This is the front of a barbecue's head: it holds the taps and the front corners of both side shelves. x from centre, y rearward, z from the worktop.

- Housing: your side wings' inner faces at x ±325.6; M6 at y −200, z −40 and −179.
- Shelves: M6 into the wings at y −275, z −15 and −55, up to 890 N on an upper one. Their fronts are at y −287, 76 mm deep.
- Three taps behind a face at y −263: x 0 and ±177, z −128. Spindle 6 mm; M4 at (±15, 0) and (±9, −13) from it.
- Igniter: 20 × 30 mm opening, x 290, z −128.
- Flames seen at x ±88.5, z −92.
- Hose and leads: 30 mm hole, right wing, y −239, z −121.
- Opener: 7 mm holes, x −290, z −98 and −153.
- Hot rim: front edge at y −219.

Outdoors, greasy hands; 40,000 a year.

Stainless 430, 0.8 mm thick, needs no coating that hands and heat could wear. It is blanked and pierced in one stroke, then folded.

The section follows the neighbours. The upper band stands at y −287 and is 76 mm deep, so it runs on from the shelves' fronts. Below it the face steps back 24 mm to the taps' plane, which leaves the band as a small roof over the knobs. The top runs back to y −220, 1 mm short of the hot rim, and turns down 12 mm. The bottom edge, at z −191, turns in 18 mm to stiffen it.

Wings fold back at both ends to y −188 and lap the housing, with 7 mm holes for its screws. The shelf joints get 9 mm holes for M6 rivet nuts; 0.8 mm sheet alone is thin for 890 N, so they need a backing plate.

Two 22 × 11 mm openings show the flames. There are also four slots in the step and seven in the left wing.

The part in CadQuery (millimetres):

```python
"""Control panel."""

import cadquery as cq

T = 0.8
BEND_R = 1
EDGE = BEND_R + T  # from an outer face to the start of its bend
NUT_HOLE = 9
NUT_HEAD = 0.6
CLEAR_6 = 7
CLEAR_4 = 4.6
HALF = 325
TOP = 924
APRON = 76
WRAP = HALF + NUT_HEAD + T  # half the width, over the side flanges
NOSE, FACE, LEDGE_Y, PANEL_BACK, PANEL_H = -287, -263, -220, -188, 191  # the control panel's folds in y, and its height
PANEL_NUTS = ((-200, 745), (-200, 884))
HANG_IN, HANG_DROP, HANG_PITCH = 12, 15, 40  # a shelf's screws sit close to the fold
HANG_ZS = (TOP - HANG_DROP, TOP - HANG_DROP - HANG_PITCH)
BURNER_XS, BURNER_Z = (-177, 0, 177), 796
HOSE_PASS = (-239, 803)
PASS_HOLE = 30
VALVE_SCREWS, BEZEL_SCREWS = ((-15, 0), (15, 0)), ((-9, -13), (9, -13))  # a tap's screws bear on the steel panel, and the bezel has its own
SWITCH_X = 290
SWITCH_HOLE = (20, 30, 2)
REACH = 2


def bend(sheet, radius, corners):
    """Rounds the edges along x that pass through the given (y, z) corners."""
    def at_corner(edge):
        c = edge.Center()
        return any(abs(c.y - y) < 0.01 and abs(c.z - z) < 0.01 for y, z in corners)

    return sheet.edges("|X").filter(at_corner).fillet(radius)


def wrap(y, bottom, top):
    """A front sheet at y with a flange bent back at each end."""
    height = top - bottom
    outside = (
        cq.Workplane("XY", origin=(0, y, bottom))
        .box(2 * WRAP, PANEL_BACK - y, height, centered=(True, False, False))
        .edges("|Z and <Y")
        .fillet(EDGE)
    )
    inside = (
        cq.Workplane("XY", origin=(0, y + T, bottom))
        .box(2 * (WRAP - T), PANEL_BACK - y - T, height, centered=(True, False, False))
        .edges("|Z and <Y")
        .fillet(BEND_R)
    )
    return outside.cut(inside)


knobs = BURNER_Z - TOP

# the folds from the ledge over the nose and down the face
front = [(LEDGE_Y, -12), (LEDGE_Y, 0), (NOSE, 0), (NOSE, -APRON), (FACE, -APRON), (FACE, -PANEL_H), (FACE + 18, -PANEL_H)]
back = [
    (LEDGE_Y - T, -12),
    (LEDGE_Y - T, -T),
    (NOSE + T, -T),
    (NOSE + T, T - APRON),
    (FACE + T, T - APRON),
    (FACE + T, T - PANEL_H),
    (FACE + 18, T - PANEL_H),
]
panel = (
    cq.Workplane("YZ", origin=(EDGE - WRAP, 0, 0))
    .polyline(front + back[::-1])
    .close()
    .extrude(2 * (WRAP - EDGE))
)
panel = bend(panel, BEND_R, back[1:4] + [front[4], back[5]])
panel = bend(panel, EDGE, front[1:4] + [back[4], front[5]])

# the side flanges
panel = panel.union(wrap(NOSE, EDGE - APRON, -EDGE))
panel = panel.union(wrap(FACE, EDGE - PANEL_H, -APRON - BEND_R - 1))

face_holes = (
    cq.Workplane("XZ", origin=(0, FACE, 0))
    .pushPoints([(x, knobs) for x in BURNER_XS])
    .circle(10 / 2)
    .pushPoints([(x + u, knobs + v) for x in BURNER_XS for u, v in VALVE_SCREWS + BEZEL_SCREWS])
    .circle(CLEAR_4 / 2)
    .pushPoints([((a + b) / 2, -92) for a, b in zip(BURNER_XS, BURNER_XS[1:])])  # to see the flames
    .slot2D(22, 11)
    .pushPoints([(-SWITCH_X, -98), (-SWITCH_X, -153)])  # for a bottle opener
    .circle(7 / 2)
    .extrude(-REACH)
)
switch_hole = (
    cq.Workplane("XZ", origin=(SWITCH_X, FACE, knobs))
    .box(SWITCH_HOLE[0], SWITCH_HOLE[1], 2 * REACH)
    .edges("|Y")
    .fillet(SWITCH_HOLE[2])
)
apron_slots = (
    cq.Workplane("XY", origin=(0, 0, -APRON))
    .pushPoints([(x, (NOSE + FACE) / 2) for x in range(-225, 226, 150)])
    .slot2D(110, 8)
    .extrude(REACH)
)
side_slots = (
    cq.Workplane("YZ", origin=(-WRAP, 0, 0))
    .pushPoints([(-237, z) for z in range(-146, -90, 9)])
    .slot2D(28, 4)
    .extrude(REACH)
)
hose_hole = (
    cq.Workplane("YZ", origin=(WRAP, 0, 0))
    .pushPoints([(HOSE_PASS[0], HOSE_PASS[1] - TOP)])
    .circle(PASS_HOLE / 2)
    .extrude(-REACH)
)
# through both flanges
side_holes = (
    cq.Workplane("YZ", origin=(-WRAP, 0, 0))
    .pushPoints([(y, z - TOP) for y, z in PANEL_NUTS])
    .circle(CLEAR_6 / 2)
    .pushPoints([(NOSE + HANG_IN, z - TOP) for z in HANG_ZS])
    .circle(NUT_HOLE / 2)
    .extrude(2 * WRAP)
)

result = (
    panel.cut(face_holes)
    .cut(switch_hole)
    .cut(apron_slots)
    .cut(side_slots)
    .cut(hose_hole)
    .cut(side_holes)
)
```
